Design the plate that ties motor, lead screw and frame together in an electric gripper. Datum: the motor's face, on the screw's axis.

- Motor: 35 mm square, four M3 on a 26 mm square, pilot 22 mm across and 2 mm high.
- Screw: 6 mm, with a collar 10 mm across and 1.5 mm thick on the motor's face. It pulls up to 350 N away from the motor, through a thrust bearing 12 mm across and 4.5 mm high on that collar.
- Frame: two cheeks stand on the plate's top at 8 mm. Their inner faces are 12.5 mm from the axis and their outer faces 17 mm. Each has a central stem 19.6 mm wide reaching down to 0.3 mm, with screws at ±6 mm, height 5 mm.
- Housing: seats 35.6 mm apart front to rear, 60.6 mm wide and 8.1 mm high. Two M3 screws enter from the rear at ±24 mm, height 4.9 mm.

Indoors; 500 a year.

Everything in the drive is aligned from this plate, so it is milled from solid 6061 and anodised. It measures 54 × 35.6 × 8 mm and fills the housing's seat from front to rear.

From below, a 22.04 mm recess centres the motor. A 13 mm bore goes on to 6 mm depth for collar and bearing. That leaves a 2 mm ledge above the bearing. At 350 N its shear is 350 / (π × 13 × 2) = 4.3 MPa. The screw passes through a 7.5 mm hole.

A notch 19.7 mm wide in each long edge takes a cheek's stem with 0.1 mm of play. Drilled corners, 2.3 mm across, let the square stem seat fully. The top beside the notches stays flat, because the cheeks' feet bring the thrust back there.

Blind M3 threads in the notches hold the cheeks, and two in the rear edge hold the housing. Chamfers of 0.7 mm lead the plate into its seats.

The model, in CadQuery:

```python
"""Motor plate."""

import cadquery as cq

LEAD_IN = 0.3
M3 = 3
PITCH = {M3: 0.5}
CLEAR = {M3: 3.4}
MOTOR_Z = 53.7
MOTOR_PITCH = 26
PILOT_D = 22
COLLAR_T = 1.5
THRUST_H = 4.5
THRUST_ROOM_D = 13
HEAD_W = 24.2
HEAD_GAP = 0.4
PLATE_L, PLATE_W, PLATE_T, PLATE_R = 54, 35.6, 8, 1
PLATE_BORE, PILOT_PLAY, PILOT_SEAT_DEPTH = 7.5, 0.04, 2.1
PLATE_LEAD_IN, NOTCH_LEAD_IN = 0.7, 0.5  # for the shells' seats and the cheeks' stems
CHEEK_IN = HEAD_W / 2 + HEAD_GAP
CHEEK_OUT = 17
ARCH_W = 6.4
STEM_W, STEM_PLAY = MOTOR_PITCH - ARCH_W, 0.1  # the coats of stem and notch take 0.035 of the play
RELIEF_D, RELIEF_INSET = 2.3, 0.7  # drilled corners of the stems' notches
CHEEK_SCREW_X, CHEEK_SCREW_Z = 6, MOTOR_Z + 5
CHEEK_THREAD_L = 5.8
CHEEK_HOLE_L = 6.8
BLIND_THREAD_L, BLIND_HOLE_L = 7.5, 9
REAR_SCREW = (24, 58.6)
SIDES = (1, -1)


def pair(x, z):
    return [(s * x, z) for s in SIDES]


MOTOR_HOLES = [(sx * MOTOR_PITCH / 2, sy * MOTOR_PITCH / 2) for sx in SIDES for sy in SIDES]
CHEEK_SCREWS = pair(CHEEK_SCREW_X, CHEEK_SCREW_Z - MOTOR_Z)
RELIEF_HOLES = [(sx * ((STEM_W + STEM_PLAY) / 2 - RELIEF_INSET), sy * (CHEEK_IN + RELIEF_INSET)) for sx in SIDES for sy in SIDES]


def plate_outline():
    return (
        cq.Workplane("XY")
        .rect(PLATE_L, PLATE_W)
        .extrude(PLATE_T)
        .edges("|Z")
        .fillet(PLATE_R)
        .cut(
            cq.Workplane("XY")
            .pushPoints([(0, s * PLATE_W / 2) for s in SIDES])
            .rect(STEM_W + STEM_PLAY, PLATE_W - 2 * CHEEK_IN)
            .extrude(PLATE_T)
        )
        .edges("|Z")
        .filter(lambda e: abs(e.Center().x) < STEM_W and abs(e.Center().y) > CHEEK_OUT)
        .chamfer(NOTCH_LEAD_IN)
    )


def bore(d, depth, points=((0, 0),)):
    """Round cutters standing on the plate's underside."""
    return cq.Workplane("XY").pushPoints(list(points)).circle(d / 2).extrude(depth)


def blind_m3(body, y, side, points, thread=BLIND_THREAD_L, drilled=BLIND_HOLE_L):
    """Blind M3 holes with their tap drill's run-on, from y towards the middle."""
    for d, depth in ((M3, thread), (M3 - PITCH[M3], drilled)):
        body = body.cut(
            cq.Workplane("XZ", origin=(0, side * y, 0))
            .pushPoints(points)
            .circle(d / 2)
            .extrude(side * depth)
        )
    return body


plate = (
    cq.Workplane("XY")
    .box(PLATE_L, PLATE_W, PLATE_T, centered=(True, True, False))
    .edges("|X")
    .chamfer(PLATE_LEAD_IN)
    .intersect(plate_outline())
    .cut(bore(PLATE_BORE, PLATE_T))
    .cut(bore(THRUST_ROOM_D, COLLAR_T + THRUST_H))
    .cut(bore(PILOT_D + PILOT_PLAY, PILOT_SEAT_DEPTH))
    .faces("<Z")
    .edges("%CIRCLE")
    .edges(cq.selectors.RadiusNthSelector(-1))
    .chamfer(LEAD_IN)
    .cut(bore(CLEAR[M3], PLATE_T, MOTOR_HOLES))
    .cut(bore(RELIEF_D, PLATE_T, RELIEF_HOLES))
)
for s in SIDES:
    plate = blind_m3(plate, CHEEK_IN, s, CHEEK_SCREWS, CHEEK_THREAD_L, CHEEK_HOLE_L)
plate = blind_m3(plate, PLATE_W / 2, 1, pair(REAR_SCREW[0], REAR_SCREW[1] - MOTOR_Z))

result = plate
```
